A drone's arm is a box, 30 wide and 21 mm high, glued up from a beam, two rails and a top strip. The strip ends 42 mm from the motor's axis, and a glued joint starts to peel at its end. Design a part that wraps the box there and holds the layers together.

Measured from the motor's axis, the motor guard ends at 44 mm, and a vent hole in the arm's top begins at 73 mm; keep clear of both. The motor's pad is 56 mm wide, so the part has to come on from the arm's inner end and slide along some 300 mm of arm. The motor lifts with 80 N, which is 3.6 N m at 45 mm, and it vibrates. The arm's edges are square. Dust, gravel and sun; 1,600 a year.

The job is to stop a glued end from opening, so the part is a closed sleeve bonded round the box. A split clip would open just where it is needed.

It is injection moulded in PA6-GF30, which is stiff in a thin wall and takes knocks. The sleeve is 23 mm long and sits from 45 to 68 mm, clear of both the guard and the vent.

The bore is 30.4 × 21.4 mm at its small end. That leaves 0.2 mm a side to slide along the arm and hold adhesive. Its corners are sharp, because the arm's edges are. Bore and outside both widen by 0.6° a side toward the other end, so the core draws out and the 1.7 mm wall stays even. The outer corners are rounded to 1.2 mm.

The part in CadQuery (millimetres):

```python
"""Arm cuff. The origin is the middle of the bore's small end, 45 mm from the motor's axis; x runs toward the arm's inner end."""

import math

import cadquery as cq

MOULD_FIT = 0.2
ARM_W = 30
ARM_H = 21
CUFF_L = 23
CUFF_WALL = 1.7
CORE_DRAFT = 0.6


def cuff_skin():
    profile = (
        cq.Sketch()
        .rect(ARM_W + 2 * (MOULD_FIT + CUFF_WALL), ARM_H + 2 * (MOULD_FIT + CUFF_WALL))
        .vertices()
        .fillet(1.2)
        .reset()
    )
    return cq.Workplane("YZ").placeSketch(profile).extrude(CUFF_L, taper=-CORE_DRAFT)


skin = cuff_skin()

bore_w = ARM_W + 2 * MOULD_FIT
bore_h = ARM_H + 2 * MOULD_FIT
spread = 2 * CUFF_L * math.tan(math.radians(CORE_DRAFT))
bore = (
    cq.Workplane("YZ")
    .rect(bore_w, bore_h)
    .workplane(offset=CUFF_L)
    .rect(bore_w + spread, bore_h + spread)
    .loft(ruled=True)
)

result = skin.cut(bore)
```
